A track's recoil spring pushes against an upright plate on the track beam. Two of these parts, 30 mm to each side of the plate's middle, keep it from bending back.

- Datum: the corner where the plate's back meets the beam's flat top.
- The plate is mild steel, 10 mm thick, 84 mm wide at its foot and about 75 mm wide at 50 mm height. The beam is mild steel too.
- The spring pushes with up to 5.3 kN toward the back, 70 mm above the beam.
- An M16 nut, 24 mm across flats, sits on the plate's back on that same axis and must stay free.
- A cross tube stands on the beam 64 mm behind the plate.
- Mud and stones. 80 pieces a year.

Without support the plate's foot sees 5,300 x 70 / (84 x 10² / 6) = 265 MPa, above the 235 MPa yield of mild steel. Two triangular gussets behind it cure that.

Each is 50 mm high and 50 mm long. The plate then bends only over its top 20 mm: 5,300 x 20 / (75 x 10² / 6) = 85 MPa. The nut's lowest corner is 56 mm above the beam, so it stays 6 mm clear, and the toe ends 14 mm before the cross tube.

I cut them by laser from 6 mm S235 and weld them to plate and beam. Pushed back at their tops, each carries about 5 kN along its slope through 40 x 6 mm, roughly 22 MPa. Both tips end in 6 mm lands, because a sharp point would burn away in welding.

The model, in FreeCAD:

```python
"""Lug gusset."""

import FreeCAD as App
import Part
from FreeCAD import Vector

GUSSET = (50, 50, 6)

length, h, t = GUSSET
points = [(0, 0), (length, 0), (length, t), (t, h), (0, h)]
outline = Part.makePolygon([Vector(x, y, 0) for x, y in [*points, points[0]]])

result = Part.Face(outline).extrude(Vector(0, 0, t))
Part.show(result)
```
